Lid over a pressure sensor in a small drone, 200,000 a year. The sensor sits in a well, and this part closes the well's top against light and against gusts from the fans nearby.
- The well's wall is a soft square ring of open-cell foam, 5.8 mm outside with corners of 0.5 mm radius, and 2.8 mm square inside. Its upper face is flat and already sticky.
- Slow changes of air pressure must still reach the sensor.
- The lid must not sag onto the sensor, whose top is 1 mm below the ring's upper face.
- There is 5 mm of free height above the ring.
- The ring can carry hardly any weight, and the drone is flown for its lightness.

A solid lid would keep out light and gusts, but it would leave the pressure that the sensor has to read only the ring's wall to come in through. Open-cell foam lets the air through the top slowly as well, so I blank the lid from foam strip. The strip is dark grey, because pale foam this thin would let light through.

It takes the ring's own outline, 5.8 mm square with 0.5 mm corners, so it can be lined up by eye and bears on the full 1.5 mm border. The ring's face is sticky already, so the lid needs no adhesive of its own.

A thickness of 1 mm is enough: the foam spans only 2.8 mm and carries nothing but itself, so it stays off the sensor 1 mm below. There is height for more, but it would only add weight. With no hole or step, a plain steel-rule die cuts it.

The model, in CadQuery:

```python
"""Barometer pad."""

import cadquery as cq

FOAM = 5.8
FOAM_R = 0.5
FOAM_PAD_T = 1

result = (
    cq.Workplane("XY")
    .rect(FOAM, FOAM)
    .extrude(FOAM_PAD_T)
    .edges("|Z")
    .fillet(FOAM_R)
)
```
